- Closes the electronics of a wall-hung inverter and carries its display.
- Datum: x from the middle, heights from the front's lower edge, depths from this cover's face (mm).
- Case: 417 x 653 outside, corners R20, centred at height 329. Its front frame, at depth 5.6, also runs across behind the seam.
- M4 nuts end at depth 3.7: x 0, ±150.5 at heights 204, 643.5; x ±195.5 at 269.5, 445, 585.5.
- Foam ring between cover and frame, 6 wide and 6 thick, soft closed-cell EPDM (14 to 24 kPa at 25%), to be squeezed 25 to 40%.
- The lower cover ends at height 195.
- Display: pane 82 x 57, R1.5, at (0,375); lamp stems 4 across at 411, x ±11.15, ±33.45; keys 12 square, R2.5, at (0,311), (0,336.5), (±23,323.5); board on M3 standoffs, x ±48, heights 301, 358, 415. A film covers this area.
- IP65, light. 60,000 yearly; dies reach a metre.

The foam's squeeze has to come from metal stops, not from how hard the screws are turned. So each screw sits in a dimple 2.2 deep. In 1.5 mm sheet its underside lies at 3.7 and seats on the nut. At the screws the foam then has 5.6 − 1.5 = 4.1 mm left of its 6, a squeeze of 32%. Along the seam no skirt stiffens the sheet. Between screws 150.5 apart, foam of 24 kPa bows it out by about 0.34 mm, so 4.44 mm is left, a squeeze of 26%. That is close to the limit of 25%, so the foam must be no firmer. The dimples are 9 across with 90° flanks, so countersunk M4 heads lie flush.

It is a shallow pressing of 5052 aluminium, 422 x 462, which our presses take. A skirt 16 deep runs round three sides, 1 mm clear of the case, and guides the cover on. The seam side has none, because a skirt there would strike the frame 5.6 behind the face. The cover starts at height 196, 1 mm from its neighbour.

The display's openings are pierced after the draw, which would distort them. The pane gets 0.2 mm all round and the keys 0.3. Six 4.2 mm holes take pressed-in standoffs, and the film hides them.

The part in CadQuery (millimetres):

```python
"""Upper cover. The origin is the middle of its face, at x 0 and height 427; y points up, and depths run toward -z."""

import math
import cadquery as cq


class Zone:
    """A rectangle seen from the front: x from the middle, heights from the front's lower edge."""

    def __init__(self, left, right, low, high):
        self.left, self.right, self.low, self.high = left, right, low, high

    @property
    def size(self):
        return self.right - self.left, self.high - self.low

    @property
    def middle(self):
        return (self.left + self.right) / 2, (self.low + self.high) / 2

    def grown(self, by):
        return Zone(self.left - by, self.right + by, self.low - by, self.high + by)

    def local(self, spots):
        """The spots as measured from this zone's middle."""
        return [(spot[0] - self.middle[0], spot[1] - self.middle[1]) for spot in spots]


def grid(xs, heights):
    return [(x, h) for h in heights for x in xs]


def row(middle, pitch, count):
    return [middle + pitch * (k - (count - 1) / 2) for k in range(count)]


def pair(half):
    return -half, half


WIDTH = 422
HEIGHT = 658
CLEAR = {3: 3.4, 4: 4.5, 5: 5.5, 6: 6.6, 8: 9, 10: 11}
CLINCH_POST_D = {3: 4.2, 4: 7.1}
COVER_T, COVER_R, COVER_EDGE_R, SKIRT = 1.5, 21, 3.5, 16
SEAM_H, SEAM_GAP = 195.5, 1
FACE = Zone(*pair(WIDTH / 2), 0, HEIGHT)
UPPER_COVER = Zone(FACE.left, FACE.right, SEAM_H + SEAM_GAP / 2, FACE.high)
SCREW_SIDE_X = 195.5
UPPER_SCREWS = grid(row(0, 150.5, 3), (204, 643.5)) + grid(pair(SCREW_SIDE_X), (269.5, 445, 585.5))
DIMPLE_D = 9
DIMPLE_DEEP = 2.2
SCREEN_H = 375
SCREEN_R = 1.5
PANE_SIZE = (82, 57)
PANE_PLAY = 0.2
LAMPS = grid(row(0, 22.3, 4), [411])
LAMP_STEM = (4, 12.5)
KEYS = grid([0], (311, 336.5)) + grid(pair(23), [323.5])
KEY_SIZE = 12
KEY_R = 2.5
KEY_PLAY = 0.3
DISPLAY_BOARD = Zone(-53, 53, 296, 420)
DISPLAY_POSTS = grid(pair(48), row(DISPLAY_BOARD.middle[1], 57, 3))


def plus(size, more):
    return tuple(side + more for side in size)


def cover_form(zone, screws, inset, deep=SKIRT):
    """All that lies behind a cover's outer face (inset 0) or its inner face (inset one thickness)."""
    dimple_r = DIMPLE_D / 2 + inset * math.tan(math.radians(22.5))
    dimple = cq.Solid.makeCone(dimple_r, dimple_r - DIMPLE_DEEP, DIMPLE_DEEP, dir=cq.Vector(0, 0, -1))
    dimples = (
        cq.Workplane("XY", origin=(0, 0, -inset))
        .pushPoints(zone.local(screws))
        .eachpoint(lambda loc: dimple.moved(loc), True)
    )
    return (
        cq.Workplane("XY", origin=(0, 0, -inset))
        .pushPoints(zone.local([FACE.middle]))
        .rect(*FACE.grown(-inset).size)
        .extrude(inset - deep)
        .edges("|Z").fillet(COVER_R - inset)
        .faces(">Z").edges().fillet(COVER_EDGE_R - inset)
        .cut(dimples)
    )


def cover(zone, screws):
    """A shallow pressing, open along the seam, with a dimple at each screw; its face is z = 0."""
    bounds = cq.Workplane("XY").rect(*zone.size).extrude(-SKIRT)
    holes = cq.Workplane("XY").pushPoints(zone.local(screws)).circle(CLEAR[4] / 2).extrude(-SKIRT)
    return (
        cover_form(zone, screws, 0)
        .cut(cover_form(zone, screws, COVER_T))
        .intersect(bounds)
        .cut(holes)
    )


def display_openings(origin_h, window):
    """The window, lamp holes and key holes, about x = 0 at that height."""
    front = cq.Workplane("XY", origin=(0, -origin_h, 0))
    screen = front.center(0, SCREEN_H).rect(*window).extrude(-COVER_T).edges("|Z").fillet(SCREEN_R)
    lamps = front.pushPoints(LAMPS).circle(LAMP_STEM[0] / 2).extrude(-COVER_T)
    keys = (
        front.pushPoints(KEYS)
        .rect(KEY_SIZE + 2 * KEY_PLAY, KEY_SIZE + 2 * KEY_PLAY)
        .extrude(-COVER_T)
        .edges("|Z").fillet(KEY_R + KEY_PLAY)
    )
    return screen.union(lamps).union(keys)


post_holes = (
    cq.Workplane("XY")
    .pushPoints(UPPER_COVER.local(DISPLAY_POSTS))
    .circle(CLINCH_POST_D[3] / 2)
    .extrude(-SKIRT)
)

result = (
    cover(UPPER_COVER, UPPER_SCREWS)
    .cut(display_openings(UPPER_COVER.middle[1], plus(PANE_SIZE, 2 * PANE_PLAY)))
    .cut(post_holes)
)
```
